Infusion bottles hang upside down in wire baskets, and this part goes round the body of a bottle so that it can't lean out; another ring below carries the weight. It is welded to a vertical 5 mm wire stem whose axis lies 53.2 mm behind the bottle's axis. Bottles of 94 and 76 mm diameter must drop in from above, and the line on the bottle's 30 mm cap has to pass in through the front. A leaning bottle presses outwards with up to 5 N at any point. The next basket's axis is 104 mm to the side, the baskets are wiped with alcohol, and 320 of these parts are needed a year.

The force is small and the room at the sides is tight, so thin wire suits: 3 mm 304, rolled to a 50 mm radius. That leaves 97 mm inside for the 94 mm bottle and 103 mm outside, 1 mm clear of the next basket.

The front is open over 64°, which gives a gap of 52 mm. The cap and its line pass; neither bottle does.

A plain circle would meet the stem at one point. Here both sides run straight from 30° off the rear into a small bend that wraps the stem. The weld gets a long seat, and the stem stays 3.7 mm clear of the large bottle.

An outward force at the side has a lever of up to 57 mm about the place where the weld begins: 5 N × 57 mm / 2.65 mm³ = 108 MPa, about half the 205 MPa at which annealed 304 yields. Cut square, the two wire ends at the front would catch gloves and wipes with their edges, so they are rounded to 1 mm before the ring is welded on. The wire is passivated after welding.

The model, in FreeCAD:

```python
"""Bottle ring."""

import math
import FreeCAD as App
import Part
from FreeCAD import Vector

STEM_D = 5
RING_D = 3
RING_OFF = (STEM_D + RING_D) / 2 - 0.04  # the wires set down as they are welded
BOTTLE_RING = (50, 32, RING_D)
RING_PEAK = 30  # half the bend with which a bottle ring wraps its stem


def cos(angle):
    return math.cos(math.radians(angle))


radius, opening, wire = BOTTLE_RING
up = Vector(0, 0, 1)
right = Part.makeCircle(radius, Vector(0, 0, 0), up, opening - 90, 90 - RING_PEAK)
left = Part.makeCircle(radius, Vector(0, 0, 0), up, 90 + RING_PEAK, 270 - opening)
peak = Part.makeCircle(
    RING_OFF,
    Vector(0, (radius - RING_OFF) / cos(RING_PEAK), 0),
    up,
    90 - RING_PEAK,
    90 + RING_PEAK,
)
path = Part.Wire([
    right,
    Part.makeLine(right.Vertexes[1].Point, peak.Vertexes[0].Point),
    peak,
    Part.makeLine(peak.Vertexes[1].Point, left.Vertexes[0].Point),
    left,
])
profile = Part.Wire(
    Part.makeCircle(wire / 2, right.Vertexes[0].Point, right.tangentAt(right.FirstParameter))
)
ring = path.makePipeShell([profile], True, False)
ends = sorted(ring.Edges, key=lambda e: e.CenterOfMass.y)[:2]
ring = ring.makeFillet(1, ends)  # both wire ends, which gloves and wipes pass

result = ring
Part.show(result)
```
